- Earth terminal of a solar junction box. It joins the site's earth cable, a surge protector's lead and the steel plate it stands on.
- Datum: centre of the footprint on the plate; x along (mm).
- Plate: galvanised, with M4 threads at x ±20.
- Wires: 16 mm² site cable from below, in the middle; 6 mm² surge lead from above, to its right; one spare place for a small wire.
- The site cable is connected by the installer with a hex key, from the front.
- Surges of tens of kiloamperes for microseconds; no steady current.
- Must still make good contact after years at -30 to 80 °C.

The bond to the plate matters as much as the wires, so the bar stands metal to metal on the zinc. Two screws go right through it, in 4.5 mm holes at x ±20, and leave the rest of the underside as contact.

The bar is sawn from 12 x 16 mm drawn brass, 52 mm long. Three cross holes take the wires: 9 mm in the middle for the site cable, and 5.2 mm at 11 mm to each side, one of them spare. They run through the bar, so one wire can come from below and the other from above. About 4 mm of brass stands between neighbouring holes.

Clamp screws enter from the front, M8 in the middle and M5 beside it. The 16 mm height leaves 5 mm of thread over the large hole, four turns of M8. Free-cutting brass suits this drilling and tapping, and tin plating protects the contact faces.

The model, in CadQuery:

```python
"""Earth bar."""

import cadquery as cq

SCREW_HOLE = 4.5
BAR_W = 12
BAR_H = 16
WAY_Z, WAY_D, MAIN_D, LEAD_IN = 6.5, 5.2, 9, 0.5
CLAMP = {WAY_D: 5, MAIN_D: 8}  # each way's screw
EARTH_LENGTH = 52
EARTH_PITCH = 11
EARTH_FIXING = 20
EARTH_WAYS = [(-EARTH_PITCH, WAY_D), (0, MAIN_D), (EARTH_PITCH, WAY_D)]

front = cq.Workplane("XZ", origin=(0, -BAR_W / 2, 0))
top = cq.Workplane("XY", origin=(0, 0, BAR_H))

bar = cq.Workplane("XY").box(EARTH_LENGTH, BAR_W, BAR_H, centered=(True, True, False))
for x, d in EARTH_WAYS:
    bar = (
        bar.copyWorkplane(front)
        .pushPoints([(x, WAY_Z)])
        .cskHole(d, d + 2 * LEAD_IN, 90)
        .copyWorkplane(top)
        .pushPoints([(x, 0)])
        .hole(CLAMP[d], BAR_H - WAY_Z)
    )

result = (
    bar.copyWorkplane(top)
    .pushPoints([(-EARTH_FIXING, 0), (EARTH_FIXING, 0)])
    .hole(SCREW_HOLE)
)
```
